A flex cable, 0.1 mm thick and 8.5 mm wide, brings the signals off the swinging arm of a disk drive. It lies on a flat side face of the arm block, about 10 mm long and 11.6 high, then has to turn back by 155° and leave in a free loop. This part backs the cable on that face and fixes the turn, so that only the loop moves when the arm swings 28°. The turn may stick out past the rear end of the face, but nothing may reach more than 12.5 mm from the pivot axis; the face lies 6.1 mm from that axis and ends 7.7 mm behind its foot. The arm is quick, so every tenth of a gram counts. 2,000,000 a year.

A strip of aluminium 5052-H32, 0.4 mm thick, weighs less than 0.2 g and can be curled cold. It is 9.5 mm high, so the cable has half a millimetre of backing above and below.

The long leg, 10.5 mm, is glued along the arm's face. It overhangs the rear end by about 1 mm, and there the hook begins: 155° at an inner radius of 0.7 mm. That is more than one thickness, so the strip doesn't crack, and the hook stays just inside the 12.5 mm limit. The cable lies inside the hook and keeps this tight bend for good.

A short leg of 3.2 mm follows and points the cable in its new direction before the free loop starts. The piece is cut and curled in a progressive die, then tumbled, since a burr would cut the cable.

The part in OpenSCAD (millimetres):

```openscad
// Flex guide. x runs forward along the arm's face from the foot of the pivot axis, y is 0 on the face and negative away from it,
// and z counts from the drive's underside: the face reaches from 12.4 to 24, and the cable on it from 14.5 to 23.

$fn = 96;

GUIDE_T = 0.4;
GUIDE_R = 0.7;
GUIDE_LEGS = [10.5, 3.2];
GUIDE_TURN = 155;
GUIDE_ZS = [14, 23.5];
GUIDE_START = 1.8;

// The line that lies depth off the block's side, turns round in the guide's hook and runs on; x lies along that side.
function hairpin(depth, run) =
    let (
        x = GUIDE_START - GUIDE_LEGS[0],
        y = -(GUIDE_T + GUIDE_R),
        radius = GUIDE_T + GUIDE_R - depth,
        steps = ceil($fn * GUIDE_TURN / 360),
        start = [GUIDE_START, -depth],
        bend = [for (i = [0:steps])
            let (turn = GUIDE_TURN * i / steps)
            [x - radius * sin(turn), y + radius * cos(turn)]],
        end = bend[steps] - run * [cos(GUIDE_TURN), sin(GUIDE_TURN)]
    )
    concat([start], bend, [end]);

module guide() {
    outer = hairpin(0, GUIDE_LEGS[1]);
    inner = hairpin(GUIDE_T, GUIDE_LEGS[1]);

    translate([0, 0, GUIDE_ZS[0]])
        linear_extrude(GUIDE_ZS[1] - GUIDE_ZS[0])
            polygon(concat(outer, [for (i = [len(inner) - 1:-1:0]) inner[i]]));
}

guide();
```
